- Turns and lifts a pressure cooker's lid, and houses its lock. Held bare-handed; steam below. 200,000 a year.
- Datum: pot's rim plane and axis; x along the handle, z up. Reach at most x = 270.
- Lid: skirt radius 116.5 mm, z −13 to 11; above it a dome, crown z 68. Two M4 screws come from inside at ±6.5°, z 2, tips at radius 125.5.
- Lock slide: hood 16 wide, x 71.5–91, top z 65; 3.5 mm web to x 147; 9 mm wide shoe through the skirt to x 124, z −3 to 1.2; all move 6 outward.
- Its spring: 7.5 mm across, along x at z 2, pushes on the handle at x = 139. A 5 mm tail passes on to x 152.
- Float: 9 mm head rises to z 66.3 near x 78–86; must be visible and vent upward. Its 18 mm hexagon nut is below.
- Pot handle underneath: top at z 25 by x 211, falling to z 17 at x 249. A pad there rises to z 20.3; the upper handle's end lands on it when squeezed, so that the gap can't shut and pinch.
- Load: 120 N sideways at the end.

Bare hands and steam call for a plastic that insulates and doesn't soften, so the handle is pressed in phenolic. It is 42 mm wide at most and ends at x = 254. The grip is cored from below to walls of about 4.5 mm, with two 5 mm ribs across.

It seats on the skirt alone and clears the rest of the lid by 0.6 mm, so the dome's tolerances can't rock it. The side load gives 120 × 137.5 = 16.5 N·m. Over the 34 mm from a screw to the far edge of the seat, that is about 490 N of pull. An M4 thread cut straight into phenolic would have less to hold than a 6.5 mm insert, so brass M4 inserts go into 6 mm holes, 11 mm deep.

Drafted pockets, all open downward, take the slide, the nut and the float's head. A solid rib 8 mm thick backs the spring, slotted for the tail, and a sloping lead-in squeezes the spring as the handle is set down. A 9.5 mm hole above the float shows it and lets its steam out.

The model, in FreeCAD:

```python
"""Upper handle."""

from math import radians, sqrt, tan
import FreeCAD as App
import Part
from FreeCAD import Vector

lid_r, skirt_z, shoulder_z = 116.5, -13, 17
wall_r, dome_r, dome_radius, crown_z, crown_flat_r = 105, 102, 168, 68, 8
knuckle, foot_bend, shoulder_bend = 12, 3, 5.5
dome_centre = crown_z - sqrt(dome_radius**2 - crown_flat_r**2)
dome_z = dome_centre + sqrt(dome_radius**2 - dome_r**2)
sight_x, sight_d = 86, 9.5
float_tilt = 26.5
housing_hole = 12.2
housing_af = 18
housing_h = 6.5
float_head_d = 9
float_head_h = 3.5
float_top = housing_h + float_head_h
float_place = App.Placement(Vector(0, 0, dome_centre), App.Rotation(Vector(0, 1, 0), float_tilt)) * App.Placement(
    Vector(0, 0, sqrt(dome_radius**2 - housing_hole**2 / 4)), App.Rotation())
lock_z = 2
lock_room = 6
web_t = 3.5
heel_x = 147
hood_w = 16
hood_t = 3
hood_x = 71.5
float_gap = 0.6
collar_x = 124
channel_w = 12
lock_rib_t = 8
hood_z = float_place.multVec(Vector(-float_head_d / 2, 0, float_top)).z + float_gap
slide_top = hood_z + hood_t
channel_roof = slide_top + 0.3
spring_fitted = 15
rib_x = collar_x + spring_fitted
upper_rows = [(60, 12, -13, -11, 60), (60.5, 16, -13, -11, 68), (72, 18.5, -13, -11, 70.5), (95, 20.5, -13, -11, 72), (118, 21, -13, -11, 72.5),
              (138, 21, -11.5, -9.5, 71.5), (152, 20.5, -5, -3, 70), (166, 19.5, 14, 16, 68.5), (188, 18, 25, 27, 64.5),
              (211, 17, 30.5, 32.5, 58.5), (233, 16, 28, 30, 54), (249, 15, 22.5, 24.5, 52), (254, 15, 20.5, 22.5, 51.5), (255, 12, 21.5, 22.5, 48)]
upper_tip = 254
handle_draft = 1.2
pocket_draft = 0.55
upper_panel = (118, 42, 10)
panel_depth = 0.5
handle_wall = 4.5
rib_t = 5
grip_ribs = (176, 211)
saddle_gap = 0.6  # the upper handle seats on the skirt alone, and clears the rest of the lid
skirt_screw_angle = 6.5
skirt_screw_z = 2
insert_hole = 6
insert_hole_depth = 11

origin = Vector(0, 0, 0)
x_axis, y_axis, z_axis = Vector(1, 0, 0), Vector(0, 1, 0), Vector(0, 0, 1)


def flat(points):
    """A face from its corners."""
    return Part.Face(Part.makePolygon([*points, points[0]]))


def turned(*points):
    """A solid about Z from an outline of (radius, height)."""
    # drawn on the -X side, so that the seam stays out of the handle
    return flat([Vector(-r, 0, z) for r, z in points]).revolve(origin, z_axis, 360)


def drilled(d, depth, point=118):
    """What a drill takes out, going up from z = 0."""
    return turned((0, -1), (d / 2, -1), (d / 2, depth), (0, depth + d / 2 / tan(radians(point / 2))))


def bend(centre, radius, start, end):
    """An arc about centre between two unit directions."""
    middle = (start + end).normalize()
    return Part.Arc(centre + start * radius, centre + middle * radius, centre + end * radius).toShape()


def lid_form(gap):
    """All that lies under the lid's outer skin, moved out by gap, but for a core inside the crown's flat."""
    depth = 80
    centre = Vector(0, 0, dome_centre)
    wall = Vector(dome_z - shoulder_z, 0, wall_r - dome_r).normalize()  # square to the wall, outward
    up = Vector(-wall.z, 0, wall.x)
    reach = wall.dot(Vector(wall_r, 0, shoulder_z))

    out = reach - knuckle - wall.dot(centre)
    knuckle_centre = centre + wall * out + up * sqrt((dome_radius - knuckle)**2 - out**2)
    foot_z = shoulder_z + foot_bend
    foot_centre = Vector((reach + foot_bend - foot_z * wall.z) / wall.x, 0, foot_z)
    shoulder_centre = Vector(lid_r - shoulder_bend, 0, shoulder_z - shoulder_bend)

    crown_way = (Vector(crown_flat_r, 0, crown_z) - centre).normalize()
    knuckle_way = (knuckle_centre - centre).normalize()
    dome = bend(centre, dome_radius + gap, crown_way, knuckle_way)
    corner = bend(knuckle_centre, knuckle + gap, knuckle_way, wall)
    foot = bend(foot_centre, foot_bend - gap, wall * -1, z_axis * -1)
    shoulder = bend(shoulder_centre, shoulder_bend + gap, z_axis, x_axis)

    start = centre + crown_way * (dome_radius + gap)
    bottom = shoulder_z - depth - gap
    outline = Part.Wire([
        dome,
        corner,
        Part.LineSegment(knuckle_centre + wall * (knuckle + gap), foot_centre - wall * (foot_bend - gap)).toShape(),
        foot,
        Part.LineSegment(foot_centre - z_axis * (foot_bend - gap), shoulder_centre + z_axis * (shoulder_bend + gap)).toShape(),
        shoulder,
        *Part.makePolygon([
            shoulder_centre + x_axis * (shoulder_bend + gap),
            Vector(lid_r + gap, 0, bottom),
            Vector(start.x, 0, bottom),
            start,
        ]).Edges,
    ])
    return Part.Face(outline).revolve(origin, z_axis, 360)


def by_float(out, up):
    """x and z of a point that is given from the float's axis and from the lid's skin."""
    point = float_place.multVec(Vector(out, 0, up))
    return point.x, point.z


def hood_outline():
    """The hood's side in x and z: its lower edge clears the float's housing, and its back leans like the float."""
    corner = by_float(hood_w / 2, housing_h + 0.8)
    front = corner[1] + (corner[0] - hood_x) * tan(radians(float_tilt))
    back = corner[0] + (slide_top - corner[1]) * tan(radians(float_tilt))
    return [(hood_x, slide_top), (hood_x, front), corner, (back, slide_top)]


def arch(x, half, parting, crest, full):
    """Half a handle's section, from side to side over its crest; it leaves the parting line with draft. full: 2 round, 3 squarer."""
    rise = (crest - parting) / (1 - 0.25**full)
    corner = half - abs(rise) * tan(radians(handle_draft))
    points = [(x, half, parting), *[(x, corner, parting + rise)] * full, *[(x, -corner, parting + rise)] * full, (x, -half, parting)]
    curve = Part.BezierCurve()
    curve.setPoles([Vector(*p) for p in points])
    return curve.toShape()


def smoothed(rows):
    """The rows with their corners cut twice, so that a loft through them can't ripple."""
    for _ in range(2):
        cuts = [tuple(a + (b - a) * k for a, b in zip(p, q)) for p, q in zip(rows, rows[1:]) for k in (0.25, 0.75)]
        rows = [rows[0], *cuts[1:-1], rows[-1]]
    return rows


def lofted(rows, above, below):
    sections = [Part.Wire([arch(x, half, parting, top, above), arch(x, half, parting, bottom, below)])
                for x, half, bottom, parting, top in smoothed(rows)]
    return Part.makeLoft(sections, True, False, False, 8)


def handle_body(rows, above, below, tip):
    """The outer form of a handle, with a crowned and drafted end."""
    parting = rows[-1][3]
    end = turned((0, parting - 120), (tip - 4, parting - 120), (tip, parting), (tip - 4, parting + 120), (0, parting + 120))
    return lofted(rows, above, below).common(end)


def pocket(start, end, width, floor, corner=3):
    """A drafted pocket from x = start to end that opens from its floor downward."""
    depth = 125
    spread = depth * tan(radians(pocket_draft))
    a, b = (end - start) / 2, width / 2
    core_a, core_b = a - corner, b - corner
    along = flat([Vector(-core_a, -b, 0), Vector(-core_a, b, 0),
                  Vector(-core_a, b + spread, -depth), Vector(-core_a, -b - spread, -depth)]).extrude(Vector(2 * core_a, 0, 0))
    across = flat([Vector(-a, -core_b, 0), Vector(a, -core_b, 0),
                   Vector(a + spread, -core_b, -depth), Vector(-a - spread, -core_b, -depth)]).extrude(Vector(0, 2 * core_b, 0))
    quarter = Part.makeCone(corner + spread, corner, depth, Vector(0, 0, -depth), z_axis, 90)
    corners = [quarter.rotated(origin, z_axis, angle).translated(Vector(x, y, 0))
               for angle, x, y in ((0, core_a, core_b), (90, -core_a, core_b), (180, -core_a, -core_b), (270, core_a, -core_b))]
    return along.multiFuse([across, *corners]).removeSplitter().translated(Vector((start + end) / 2, 0, floor))


def drafted_floor(x, z, floor):
    """Where a pocket's wall stands at its floor, if it is to pass through x at height z."""
    return x + abs(floor - z) * tan(radians(pocket_draft))


def sunk_panel(body, x, length, width):
    """The body with a shallow field that follows its top."""
    top = body.BoundBox.ZMax
    field = Part.makeBox(length, width, 12, Vector(x - length / 2, -width / 2, top - 11))
    field = field.makeFillet(3, [e for e in field.Edges if e.BoundBox.ZLength > 1])
    field = field.cut(body.translated(Vector(0, 0, -panel_depth)))
    return body.cut(field)


def upper_rooms():
    """What is cored from below: the lid's room, rooms for the float's nut and head, the slide's hood, channel and slot, and the grip"""
    inner = lofted([(x, half - handle_wall, bottom - 9, bottom - 8, top - handle_wall) for x, half, bottom, _, top in upper_rows[4:]], 3, 2)
    hood_end, channel_end = hood_outline()[3][0] + lock_room, 2 * rib_x - drafted_floor(rib_x, lock_z, channel_roof)
    saddle = lid_form(saddle_gap).common(Part.makeCylinder(lid_r, 200, Vector(0, 0, -100)))
    saddle = saddle.rotated(origin, z_axis, 180)  # the seam goes to the far side
    lead_y = channel_w / 2 - 1
    spring_lead = flat([  # it squeezes the spring as the handle is set down
        Vector(rib_x - 1, -lead_y, lock_z - 2),
        Vector(rib_x - 1, -lead_y, skirt_z),
        Vector(rib_x + 9, -lead_y, skirt_z),
    ]).extrude(Vector(0, 2 * lead_y, 0))
    return [saddle,
            pocket(hood_x - 7, hood_x + 18, housing_af + 4, hood_z - 1, 10),
            pocket(hood_x + 4.5, sight_x, float_head_d + 1, channel_roof + 2, 4),
            pocket(hood_x - 1, hood_end, hood_w + 0.5, channel_roof, 0.5),
            pocket(hood_end - 3, channel_end, channel_w, channel_roof, 1),
            pocket(rib_x - 3, heel_x + 2 * lock_room, web_t + 0.6, channel_roof, 0.5),
            spring_lead,
            *[inner.common(pocket(start, end, 50, 75))
              for start, end in ((rib_x + lock_rib_t, grip_ribs[0]), (grip_ribs[0] + rib_t, grip_ribs[1]), (grip_ribs[1] + rib_t, upper_tip - 8))]]


def sight_hole():
    return turned((0, 0), (sight_d / 2 - 0.1, 0), (sight_d / 2 + 0.2, 20), (0, 20)).translated(Vector(sight_x, 0, channel_roof))


handle = sunk_panel(handle_body(upper_rows, 3, 3, upper_tip), *upper_panel)
for room in (*upper_rooms(), sight_hole()):
    handle = handle.cut(room)

screw_hole = (
    drilled(insert_hole, insert_hole_depth)
    .rotated(origin, y_axis, 90)
    .translated(Vector(lid_r, 0, skirt_screw_z))
)
for side in (1, -1):
    handle = handle.cut(screw_hole.rotated(origin, z_axis, side * skirt_screw_angle))

result = handle.removeSplitter()
Part.show(result)
```
